In the sealed pod of a pool cleaner, this part holds the battery down and carries the circuit board above it; 50,000 a year. Taking the top of the battery and its centre as zero (mm), the pack is 68 × 56 and weighs 160 g, and a foam pad of 56 × 44 × 3 lies on it, to be squeezed to 2. Four pillars, 6.5 across, end at height 9.5 at (±41, ±22), with holes for 2.9 mm tapping screws. The board measures 92 × 54 and has holes above the pillars; its underside belongs at 12, with solder joints that need room beneath. Motors 36 across stand at (13, 49) and (−13, −49). It sits beside lithium cells, so it must not feed a fire.

Four screws can do both jobs if they pass through board and carrier into the pillars. Each corner of the carrier is therefore a cup that drops over a pillar with about 0.2 mm of play all round and rests on its end with a 2.5 mm floor. The board lies on top of the cups, at height 12.

Between the cups a flat plate, 2.5 mm thick, presses on the foam from height 2, so the battery is held without a strap. This leaves 7.5 mm under the board for solder joints. Two low ribs stiffen the plate, and a post on each supports the middle of the board when plugs are pushed in.

The carrier reaches 28 mm from its centre line, which clears the motors by 3 mm. It is moulded in flame-retardant ABS, with a flat underside and no slides.

The model, in build123d:

```python
"""Board carrier. Z counts from the pool's floor: the top of the battery, zero in the brief, lies at Z = 79."""

from math import radians, tan
from build123d import *

WALL = 2.5
RIB = 1.5
DRAFT = 1
LEAST_DRAFT = 0.6
PLAY = 0.3  # running and slip fits between mouldings
SMALL_CLEAR = 3.3
SMALL_BOSS = 6.5
POD_FLOOR_Z = 55
POD_WALL = 3
BATTERY = (68, 56, 19)
PAD = (56, 44, 3)
PAD_SQUEEZE = 1
CARRIER_RIB_Y = 11
BOARD_SCREW = (41, 22)
BOARD_LIFT = 7.5
POD_FLOOR = POD_FLOOR_Z + POD_WALL
BATTERY_Z = POD_FLOOR + PAD[2] - PAD_SQUEEZE
CARRIER_Z = BATTERY_Z + BATTERY[2] + PAD[2] - PAD_SQUEEZE
BOARD_Z = CARRIER_Z + WALL + BOARD_LIFT
PILLAR_Z = BOARD_Z - WALL


def slope(angle):
    return tan(radians(angle))


def four(x, y):
    return [(x, y), (-x, y), (-x, -y), (x, -y)]


def two(x, y):
    return [(x, y), (-x, -y)]


def rod(d, z0, z1):
    return Solid.make_cylinder(d / 2, abs(z1 - z0), Plane.XY.offset(min(z0, z1)))


def post(d, tip, root, draft=DRAFT):
    """A drafted boss or core pin along Z, d across at its tip."""
    (z0, r0), (z1, r1) = sorted([(tip, d / 2), (root, d / 2 + abs(root - tip) * slope(draft))])
    return Solid.make_cone(r0, r1, z1 - z0, Plane.XY.offset(z0))


def pilot(d, mouth, end, draft=LEAST_DRAFT):
    """A cored hole, d across a little way in, with a lead-in at its mouth."""
    lead = mouth + (0.3 if end > mouth else -0.3)
    return turned([(0, mouth), (d / 2 + 0.3, mouth), (d / 2, lead), (d / 2 - abs(end - lead) * slope(draft), end), (0, end)])


def drafted(outline, tip, root, draft=DRAFT):
    """The solid between outline(0) at height tip and the same, grown by the draft, at height root."""
    ends = sorted([(tip, 0), (root, abs(root - tip) * slope(draft))])
    return Solid.make_loft([outline(grow).face().outer_wire().moved(Pos(0, 0, z)) for z, grow in ends], ruled=True)


def oblong(x, y, r=0):
    with BuildSketch() as outline:
        RectangleRounded(x, y, r) if r > 0 else Rectangle(x, y)
    return outline.sketch


def pad(x, y, tip, root, r=0, draft=DRAFT):
    """A drafted rib, block or pocket, x by y at its tip."""
    return drafted(lambda grow: oblong(x + 2 * grow, y + 2 * grow, r + grow if r else 0), tip, root, draft)


def turned(points):
    with BuildPart() as body:
        with BuildSketch(Plane.XZ):
            Polygon(*points, align=None)
        revolve(axis=Axis.Z)
    return body.part


cup = SMALL_BOSS + 2 * PLAY
with BuildPart() as carrier:
    with BuildSketch(Plane.XY.offset(CARRIER_Z)):
        RectangleRounded(BATTERY[0] + 6, BATTERY[1] - 2, 4)
        with Locations(*two(0, BOARD_SCREW[1])):
            SlotCenterToCenter(2 * BOARD_SCREW[0], cup + 2 * WALL)
    extrude(amount=WALL)
    with Locations(*two(0, CARRIER_RIB_Y)):  # each rib has a post under the middle of the board
        add([pad(BATTERY[0], RIB, CARRIER_Z + WALL + 1.8, CARRIER_Z + WALL), pad(6, RIB + 0.2, BOARD_Z, CARRIER_Z + WALL)])
    with Locations(*four(*BOARD_SCREW)):  # cups that sit over the tub's pillars
        add(post(cup + 2 * RIB + 0.5, BOARD_Z, CARRIER_Z + WALL))
        add([pilot(cup, CARRIER_Z, PILLAR_Z, DRAFT), rod(SMALL_CLEAR, PILLAR_Z, BOARD_Z)], mode=Mode.SUBTRACT)

result = carrier.part
```
